Inside a mini servo, a fixed post has to carry the lower end of the output and let an intermediate gear spin beneath it. Heights are from the deck's upper face: the post stands in a blind hole in ABS, 4.46 mm across and 7.0 deep with its mouth at -0.2; the gear, with a 2.05 mm bore, runs from 1.3 to 5.05 and needs 0.1 mm of end play below it; a ball bearing of 2 mm bore sits from 5.2 to 7.7 and must slide on. The output has a ceiling at 8.0 that should land on the post after 0.15 mm when someone pushes on the shaft, and another wheel, 12.7 mm across, turns between 0 and 0.9 on an axis 8.0 mm away. The bearing passes on up to 100 N sideways; yearly need is 200,000.

The stem can be no thicker than the bearing's bore, so strength has to come from the steel. At the collar, 100 N x 5.25 mm over a section modulus of 0.77 mm³ is 680 MPa, far beyond soft steel. I use 16MnCr5, headed to shape, case-hardened and ground, which also gives the gear a hard running surface.

One 1.99 mm stem serves both gear and bearing. The collar is 3.0 mm across, because the neighbouring wheel comes within 1.67 mm of the axis, and it ends at 1.2 to leave the gear its 0.1 mm. The foot widens to 4.5 mm over 7 mm to spread the load in the plastic, is knurled to hold there, and stays below the wheel. The tip ends at 7.85. Collar and tip are ground in one holding from the foot's end, since headed lengths stray by more than these gaps.

CAD program (build123d, mm):

```python
"""Output post."""

from collections import namedtuple
from build123d import *

FIRST_FACE = 0.9
SECOND_FACE = 1.1
THIRD_FACE = 2.0
WHEEL_GAP = 0.4
WELL_DEEP = 0.2
OUTPUT_PLAY = 0.15
SECOND_PLAY = 0.1
FIRST_Z = 0.0
SECOND_Z = FIRST_Z + FIRST_FACE + WHEEL_GAP
THIRD_Z = SECOND_Z + SECOND_FACE + WHEEL_GAP
OUTPUT_Z = THIRD_Z + THIRD_FACE + WHEEL_GAP
Bearing = namedtuple("Bearing", "bore outside width inner_ring outer_ring")
LOWER_BEARING = Bearing(2.0, 7.0, 2.5, 3.2, 5.8)  # MR72
SLIDING = 0.01
POST_D, FOOT_D, FOOT_L, COLLAR_D, POST_CHAMFER = LOWER_BEARING.bore - SLIDING, 4.5, 7.0, 3.0, 0.15
POST_DEEP = WELL_DEEP + FOOT_L
COLLAR_H = SECOND_Z - SECOND_PLAY
RELIEF = 0.3
POST_TIP = OUTPUT_Z + LOWER_BEARING.width + RELIEF - OUTPUT_PLAY  # a push on the horn lands here, not on the balls


def post_profile(stock=0.0, collar_stock=0.0, tip_stock=0.0):
    """Radius and height along the post: knurled foot, collar, and one stem for the second gear and the MR72 bearing, which slides on it."""
    foot, r, c = FOOT_D / 2, POST_D / 2 + stock, POST_CHAMFER
    collar, tip = COLLAR_H + collar_stock, POST_TIP + tip_stock
    return [(0, -POST_DEEP), (foot - c, -POST_DEEP), (foot, c - POST_DEEP), (foot, -WELL_DEEP), (COLLAR_D / 2, -WELL_DEEP), (COLLAR_D / 2, collar),
            (r + c, collar), (r, collar + c), (r, tip - c - stock), (r - c - stock, tip), (0, tip)]


with BuildPart() as post:
    with BuildSketch(Plane.XZ):
        Polygon(*post_profile(), align=None)
    revolve(axis=Axis.Z)

result = post.part
```
